Under the filler cap of a drone's spray tank lies a flat seal that keeps crop chemicals in while the machine tilts and shakes; 200 are needed a year. Measured from the neck's mouth, a flat rim with a 34 mm opening and a 44 mm outside, the roof of the closed cap stands 1.7 mm higher, inside a 44 mm recess. The seal has to stay in the cap when it is taken off, and leave the opening free for a 30 mm filling lance.

Crop sprays contain solvents that swell ordinary rubber, so the seal is FKM.

The closed cap leaves 1.7 mm. A 2 mm sheet is squeezed by 0.3 mm, or 15 %, which seals without making the cap hard to turn.

The outside is 44.4 mm, 0.4 mm over the recess, so the ring stays in the cap by its own spring and needs no glue. The hole matches the 34 mm opening, so the whole rim is covered and nothing hangs into the lance's way.

A plain flat ring can be cut from sheet by water jet, which needs no mould for 200 pieces. It must not be laser-cut: burning FKM gives off hydrogen fluoride, which is poisonous and corrodes the machine.

CAD program (build123d, mm):

```python
"""Spray seal."""

from build123d import *

SPRAY_NECK = (143, 44, 170, 34)  # y, thread diameter, top, opening
SEAL_T = 2
CUT = Mode.SUBTRACT


def post(d, z0, z1, places=((0, 0),), mode=Mode.ADD):
    """Upright bosses or holes."""
    with Locations(*[(x, y, (z0 + z1) / 2) for x, y in places]):
        Cylinder(d / 2, abs(z1 - z0), mode=mode)


bore = SPRAY_NECK[3]
outside = SPRAY_NECK[1] + 0.4
high = SEAL_T

with BuildPart() as ring:
    post(outside, 0, high)
    post(bore, 0, high, mode=CUT)

result = ring.part
```
